Job: to draw a wire clamp shut in a terminal, and never fall out of it. Depths run forward from the face of a hard steel plate on which the tip bears.

- Thread: M4, in a clamp wall 2 mm thick, which starts at 0.5 mm and travels 5.4 mm forward.
- Torque 1.2 N m, giving 2,000 N.
- Front wall of the pocket at 14.4 mm. Its access hole is 5.8 mm across at the inside and 6.3 mm outside.
- Pocket round the head: 7.5 x 8.25 mm.
- When unscrewed, the screw must bear on the front wall and push the clamp back open.
- Fitters use a size 2 cross bit or a flat blade.
- 600,000 a year, in indoor cabinets.

The head has to be larger than its access hole, so it is 6.7 mm across behind a 5.8 mm opening. Total length is 14.1 mm, which leaves 0.3 mm before the front wall. On unscrewing, the head soon bears there and the thread drives the clamp back.

Cold heading and thread rolling suit this number and need no cutting. The steel is 23MnB4, hardened to class 8.8 and zinc plated. At 2,000 N the core carries 2,000 / 8.78 = 228 N/mm², well below its yield of 640 N/mm².

The thread runs almost to the head, so the clamp stays on it over its whole travel. The tip is flat, 2.8 mm across, with a tapered edge that helps it start. The 3.1 mm high head has a cross 2.1 mm deep and a slot 1 mm wide and 1.1 mm deep. Its top edge has a 1 mm radius.

The part in OpenSCAD (millimetres):

```openscad
// Terminal screw. Z runs forward from the underside of the head, which lies 11 mm in front of the plate's face.

$fn = 96;

SCREW_D = 4;
SCREW_L = 11;
THREAD_END = -1.1;
HEAD_D = 6.7;
HEAD_H = 3.1;
HEAD_R = 1;
CROSS_W = 1;
CROSS_L = 4.4;
SLOT_DEEP = 1.1;
CROSS_DEEP = 2.1;  // takes a size 2 bit of ISO 4757; only its core tapers
CROSS_CORE = 2.8;
CROSS_CONE = [[CROSS_CORE / 2, HEAD_H], [1, HEAD_H - CROSS_DEEP], [0, HEAD_H - CROSS_DEEP - 0.4]];
eps = 0.01;

module cross_outline() {
    square([CROSS_L, CROSS_W], center = true);
    square([CROSS_W, CROSS_L], center = true);
}

module profile() {
    head_round = [for (a = [0 : 360 / $fn : 90])
        [HEAD_D / 2 - HEAD_R + HEAD_R * cos(a), HEAD_H - HEAD_R + HEAD_R * sin(a)]];
    polygon([
        [0, -SCREW_L], [1.4, -SCREW_L], [SCREW_D / 2, 0.6 - SCREW_L], [SCREW_D / 2, THREAD_END], [1.8, THREAD_END],
        [1.8, -0.2], [2, 0], [HEAD_D / 2, 0], each head_round, each CROSS_CONE
    ]);
}

module screw() {
    difference() {
        rotate_extrude() profile();
        translate([0, 0, HEAD_H - CROSS_DEEP])
            linear_extrude(CROSS_DEEP + eps) cross_outline();
        translate([0, 0, HEAD_H])
            cube([HEAD_D + 1, CROSS_W, 2 * SLOT_DEEP], center = true);
    }
}

screw();
```
